A small robot's head needs one front panel a year, glued to sides and floor in a space 56 mm wide and 56 mm high under a lift-off roof. Behind it sits an ultrasonic range sensor, whose two cans are to look like eyes: they are 16 mm across with 13 mm of gauze, their centres lie 26 mm apart and 12 mm above the panel's middle, and their front rims rest on its back. The sensor must see out, the cans must not slip through, and a 7 mm square mouth is stuck on 9 mm below the middle; the robot works in dry rooms.

Seeing out and stopping the cans pull against each other, and the eye openings settle it. Each is 12 mm wide and 14 mm high with 1.5 mm corners. The width is 4 mm less than the can, so its rim bears on the panel at both sides and the sensor cannot be pushed out. A full 16 mm hole would let it through.

The cost is that each side covers 0.5 mm of the 13 mm gauze, and the sound passes through a 5 mm deep window. The range has to be tried with the panel in place.

The panel is 5 mm foam board, knife-cut to 56 x 56 mm and painted. Between the eyes 14 mm of board remains, and 9 mm outside each. The mouth is film on the surface, so the lower half stays whole.

CAD program (build123d, mm):

```python
"""Face."""

from build123d import *

T = 5
HEAD_W = 66
HEAD_H = 66
FACE_W, FACE_H = HEAD_W - 2 * T, HEAD_H - 2 * T
EYE_W, EYE_H, EYE_PITCH, EYE_UP = 12, 14, 26, 12  # above the middle of the face

with BuildPart() as face:
    with BuildSketch():
        Rectangle(FACE_W, FACE_H)
        with Locations((0, EYE_UP)), GridLocations(EYE_PITCH, 0, 2, 1):
            RectangleRounded(EYE_W, EYE_H, 1.5, mode=Mode.SUBTRACT)
    extrude(amount=T)

result = face.part
```
